Last wheel and output shaft of a steering servo, 50,000 a year. Heights are from the lower bearing's underside.
- Two ball bearings, 6 x 10 x 2.5: the lower at 0 to 2.5, its bore on a fixed boss; the upper at 9.4 to 11.9, its outer ring in the cover.
- Driving pinion: 10 teeth, module 0.65, shift 0.48, tip 8.35, centres 11.4, from 0.7 to 5.55. Reduction 2.4.
- On the pinion's axis a wheel 14.95 across turns at 5.55 to 9.15.
- Sensor shaft from below: 2.9 dia, two flats 1.8 apart from 2.4 to 5.4. No lost motion.
- Horn: 25 teeth, 5.9 over tips, 4 long, end at 17.2; 2.6 screw.
- Two fixed ribs, 110 degrees either side of neutral (which points away from the pinion), from radius 5.3 outward and height 7.3 up, must stop it at 90 degrees.
- Stall: 0.74 N m, and 37 N sideways at the horn.

One acetal moulding does the whole job, so no joint between wheel and spline can slip. The wheel has 24 teeth, 16.95 over the tips, and is 5.3 thick; it reaches 0.7 below the pinion, which backs the loaded teeth.

The lower bearing sits inside the wheel, in a seat with eight crush ribs. Above it a slot 1.9 wide takes the sensor's flats, and four ribs close it to 1.7, so the grip stays tight.

The hub is 7.3 across, which clears the neighbouring wheel. A 5.99 journal enters the upper bearing, and the spline is small enough to pass through its 6 mm bore. With a 2.2 hole for the horn screw, the spline's root section sees 740 N mm / 30 mm³ = 25 MPa in shear at stall.

The stop lug is 40 degrees wide and 7 in radius: 110 less half of 40 gives the 90 degrees.

The part in FreeCAD (millimetres):

```python
"""Output gear. Final wheel, stop lug, journal and spline in one piece.

The part stands on the lower bearing's underside; names that end in _Z count from the servo's base, 25.8 lower.
"""

import math
import FreeCAD as App
import Part
from FreeCAD import Vector

DRAFT = 0.5
TIP_Z = 43
SPLINE_TEETH, SPLINE_D, SPLINE_ROOT_D = 25, 5.9, 5.4
SPLINE_L, SPLINE_TAPER, SPLINE_CHAMFER = 4, 0.08, 0.5
HORN_HOLE_D, HORN_HOLE_DEPTH = 2.2, 9  # pilot for a 2.6 horn screw


class Mesh:
    def __init__(self, module, pinion, wheel, centres, face, shift, pinion_d, wheel_d, backlash):
        self.module, self.pinion, self.wheel = module, pinion, wheel
        self.centres, self.face, self.shift = centres, face, shift  # shift: the pinion's
        self.pinion_d, self.wheel_d, self.backlash = pinion_d, wheel_d, backlash


MOTOR_CENTRES, OUTPUT_CENTRES = 9.15, 11.4  # from the driving pinion's axis
MESH_1 = Mesh(0.3, 9, 52, MOTOR_CENTRES, 1.2, 0.45, 3.5, 15.92, 0.06)  # motor to gear 1
MESH_2 = Mesh(0.3, 10, 50, MOTOR_CENTRES, 1.7, 0.6, 3.87, 15.56, 0.05)  # gear 1 to gear 2
MESH_3 = Mesh(0.5, 8, 27, MOTOR_CENTRES, 3.6, 0.53, 5.38, 14.95, 0.06)  # gear 2 to gear 3
MESH_4 = Mesh(0.65, 10, 24, OUTPUT_CENTRES, 4.6, 0.48, 8.35, 16.95, 0.07)  # gear 3 to output
PRESSURE_ANGLE = 20
TIP_CLEARANCE, BROAD_TIP_CLEARANCE = 0.25, 0.32  # modules; the broad tips of gear 2 need more in the round roots of their pinion


def involute(angle):
    return math.tan(angle) - angle


def profile_shift(mesh, teeth):
    """The wheel takes what the centres leave."""
    pressure, half_sum = math.radians(PRESSURE_ANGLE), (mesh.pinion + mesh.wheel) / 2
    working = math.acos(mesh.module * half_sum * math.cos(pressure) / mesh.centres)
    return mesh.shift if teeth == mesh.pinion else half_sum * (involute(working) - involute(pressure)) / math.tan(pressure) - mesh.shift


def lean(height, angle=DRAFT):
    """How far a drafted or bevelled face moves over a height."""
    return height * math.tan(math.radians(angle))


PUSH = 0.01
PLAY = 0.1
END_FLOAT = 0.15
CRUSH, SEAT_RIBS, SEAT_RIB_R = 0.1, 8, 1  # crush ribs, tight by this much across
LEAD_IN = 0.3
INSIDE_R = 0.4
DECK_Z = 22.9
GEAR_GAP, DECK_GAP = 0.25, 0.2  # between faces that pass each other; under the rim of gear 1
GEAR_1_Z = DECK_Z + DECK_GAP
GEAR_2_Z = GEAR_1_Z + MESH_1.face + GEAR_GAP
GEAR_3_Z = GEAR_2_Z + MESH_2.face + GEAR_GAP
WHEEL_3_Z = GEAR_3_Z + MESH_4.face + GEAR_GAP
GEAR_TOP_Z = WHEEL_3_Z + MESH_3.face
UPPER_BEARING_Z = GEAR_TOP_Z + GEAR_GAP
WHEEL_4_H = 5.3  # the output wheel reaches below its pinion, which backs its teeth
OUTPUT_Z = WHEEL_3_Z - GEAR_GAP - WHEEL_4_H
BEARING_BORE = 6
BEARING_D = 10
BEARING_W = 2.5
RING_RELIEF_D, RING_RELIEF = 8.6, 0.2  # each shoulder touches one ring only
HUB_D, DISH_4_D, DISH_4_DEPTH = 7.3, 11.4, 0.6
LUG_R, LUG_ANGLE, LUG_TOP_Z = 7, 40, UPPER_BEARING_Z - 2 * END_FLOAT
KEY_Z, KEY_DEPTH = OUTPUT_Z + BEARING_W + RING_RELIEF, 3  # the slot that drives the potentiometer
KEY_RIB_R, KEY_RIB_L, KEY_RIB_PITCH = 0.4, 1.8, 1.5  # two crush ribs on each of its sides, at its blind end
POT_SHAFT_D = 2.9
POT_FLATS = 1.8


def polar(radius, angle, z=0):
    return Vector(radius * math.cos(math.radians(angle)), radius * math.sin(math.radians(angle)), z)


def gear_outline(mesh, teeth, z, toward):
    """Involute teeth with fully rounded roots, at height z. A wheel turns a tooth, a pinion a gap, to the angle toward."""
    is_pinion, pressure, step = teeth == mesh.pinion, math.radians(PRESSURE_ANGLE), 360 / teeth
    tip_d, mate_d = (mesh.pinion_d, mesh.wheel_d) if is_pinion else (mesh.wheel_d, mesh.pinion_d)
    base_r, tip_r = mesh.module * teeth / 2 * math.cos(pressure), tip_d / 2
    clearance = BROAD_TIP_CLEARANCE if is_pinion and mesh == MESH_2 else TIP_CLEARANCE
    root_r = mesh.centres - mate_d / 2 - clearance * mesh.module
    thickness = math.pi / 2 + 2 * profile_shift(mesh, teeth) * math.tan(pressure) - mesh.backlash / 2 / mesh.module

    def roll(r):
        return math.acos(min(base_r / r, 1))

    def half_tooth(r):
        return math.degrees(thickness / teeth + involute(pressure) - involute(roll(r)))

    foot_r = root_r
    for _ in range(10):  # the flank ends where the round of the root is tangent to it
        half_gap = math.radians(step / 2 - half_tooth(foot_r))
        foot_r = root_r * math.cos(roll(foot_r) + half_gap) / (math.cos(roll(foot_r)) - math.sin(half_gap))
    radii = [foot_r + (tip_r - foot_r) * share for share in (0, 0.1, 0.2, 0.35, 0.55, 0.75, 1)]

    def flank(middle, side):
        curve = Part.BSplineCurve()
        curve.interpolate([polar(r, middle + side * half_tooth(r), z) for r in radii])
        return curve.toShape()

    edges = []
    for k in range(teeth):
        middle = toward + step * (k + is_pinion / 2)
        tip_half, foot_half = half_tooth(tip_r), half_tooth(foot_r)
        edges += [
            flank(middle, -1),
            Part.Arc(polar(tip_r, middle - tip_half, z), polar(tip_r, middle, z), polar(tip_r, middle + tip_half, z)).toShape(),
            flank(middle, 1),
            Part.Arc(polar(foot_r, middle + foot_half, z), polar(root_r, middle + step / 2, z), polar(foot_r, middle + step - foot_half, z)).toShape(),
        ]
    return Part.Face(Part.Wire(edges))


def lug_outline(inset, z):
    """The triangle of the stop lug at height z, with its sides moved in."""
    half = math.radians(LUG_ANGLE / 2)
    near, far = inset / math.sin(half), LUG_R * math.cos(half) - inset
    x = (far - near) * math.tan(half)
    return Part.makePolygon([Vector(0, near, z), Vector(x, far, z), Vector(-x, far, z), Vector(0, near, z)])


def bearing_seat():
    """A bore whose crush ribs grip an outer ring."""
    rib = Part.makeCylinder(SEAT_RIB_R, BEARING_W, Vector((BEARING_D - CRUSH) / 2 + SEAT_RIB_R, 0, 0))
    ribs = [rib.rotated(Vector(0, 0, 0), Vector(0, 0, 1), k * 360 / SEAT_RIBS) for k in range(SEAT_RIBS)]
    return Part.makeCylinder((BEARING_D + PLAY) / 2, BEARING_W).cut(ribs)


def circle_at(part, radius, z):
    """The round edges of that radius at height z."""
    return [
        e for e in part.Edges
        if isinstance(e.Curve, Part.Circle) and abs(e.Curve.Radius - radius) < PLAY and abs(e.Curve.Center.z - z) < 0.01
    ]


shoulder, tip, dish_z = UPPER_BEARING_Z - END_FLOAT - OUTPUT_Z, TIP_Z - OUTPUT_Z, WHEEL_4_H - DISH_4_DEPTH
journal_r, journal_h, step = (BEARING_BORE - PUSH) / 2, BEARING_W + END_FLOAT, 360 / SPLINE_TEETH
collar_h = tip - SPLINE_L - shoulder - journal_h

# Wheel, hub, stop lug and journal
gear = gear_outline(MESH_4, MESH_4.wheel, 0, -90).extrude(Vector(0, 0, WHEEL_4_H))
gear = gear.cut(Part.makeCone(DISH_4_D / 2 - LEAD_IN, DISH_4_D / 2, DISH_4_DEPTH, Vector(0, 0, dish_z)))
gear = gear.fuse(Part.makeCone(HUB_D / 2 + lean(shoulder - dish_z), HUB_D / 2, shoulder - dish_z, Vector(0, 0, dish_z)))
gear = gear.makeFillet(INSIDE_R, circle_at(gear, HUB_D / 2, dish_z) + circle_at(gear, DISH_4_D / 2 - LEAD_IN, dish_z))
lug_top = LUG_TOP_Z - OUTPUT_Z
lug = Part.makeLoft([lug_outline(0, dish_z), lug_outline(lean(lug_top - dish_z), lug_top)], True, True)
gear = gear.fuse(lug)
gear = gear.fuse(Part.makeCylinder(journal_r, journal_h, Vector(0, 0, shoulder)))
gear = gear.fuse(Part.makeCone(journal_r, journal_r - lean(collar_h), collar_h, Vector(0, 0, shoulder + journal_h)))

# Spline with a chamfered tip, and the hole for the horn screw
tooth = ((SPLINE_ROOT_D, -0.42), (SPLINE_D, -0.13), (SPLINE_D, 0.13), (SPLINE_ROOT_D, 0.42))  # diameter, share of a pitch
sections = []
for z, more in ((tip - SPLINE_L, SPLINE_TAPER / 2), (tip, -SPLINE_TAPER / 2)):
    points = [polar((d + more) / 2, 90 + step * (k + share), z) for k in range(SPLINE_TEETH) for d, share in tooth]
    sections.append(Part.makePolygon(points + points[:1]))
spline = Part.makeLoft(sections, True, True)
spline = spline.common(
    Part.makeCone(SPLINE_D / 2 - SPLINE_CHAMFER + SPLINE_L, SPLINE_D / 2 - SPLINE_CHAMFER, SPLINE_L, Vector(0, 0, tip - SPLINE_L))
)
gear = gear.fuse(spline)
gear = gear.cut(
    Part.makeCone(HORN_HOLE_D / 2 - lean(HORN_HOLE_DEPTH), HORN_HOLE_D / 2, HORN_HOLE_DEPTH, Vector(0, 0, tip - HORN_HOLE_DEPTH))
)
gear = gear.makeChamfer(LEAD_IN, circle_at(gear, HORN_HOLE_D / 2, tip))

# Underside: ribbed seat of the lower bearing, and a slot whose ribs grip the flats of the potentiometer
key_z = KEY_Z - OUTPUT_Z
gear = gear.cut(bearing_seat())
gear = gear.cut(Part.makeCone(BEARING_D / 2 + LEAD_IN, BEARING_D / 2 - LEAD_IN, 2 * LEAD_IN))
gear = gear.cut(Part.makeCylinder(RING_RELIEF_D / 2, key_z))
slot = Part.makeCylinder(POT_SHAFT_D / 2 + PLAY, KEY_DEPTH, Vector(0, 0, key_z)).common(
    Part.makeBox(POT_FLATS + PLAY, BEARING_BORE, KEY_DEPTH, Vector(-(POT_FLATS + PLAY) / 2, -BEARING_BORE / 2, key_z))
)
gear = gear.cut(slot)
mouth = [e for e in gear.Edges if abs(e.CenterOfMass.z - key_z) < 0.01 and e.Length < BEARING_BORE]
gear = gear.makeChamfer(LEAD_IN, mouth)
rib_x, rib_z = (POT_FLATS - CRUSH) / 2 + KEY_RIB_R, key_z + KEY_DEPTH - KEY_RIB_L
for y in (-KEY_RIB_PITCH / 2, KEY_RIB_PITCH / 2):
    rib = Part.makeCylinder(KEY_RIB_R, KEY_RIB_L, Vector(rib_x, y, rib_z)).fuse(
        Part.makeCone(KEY_RIB_R / 2, KEY_RIB_R, 2 * LEAD_IN, Vector(rib_x, y, rib_z - 2 * LEAD_IN))
    )
    for angle in (0, 180):
        gear = gear.fuse(rib.rotated(Vector(0, 0, 0), Vector(0, 0, 1), angle))

result = gear.removeSplitter()
Part.show(result)
```
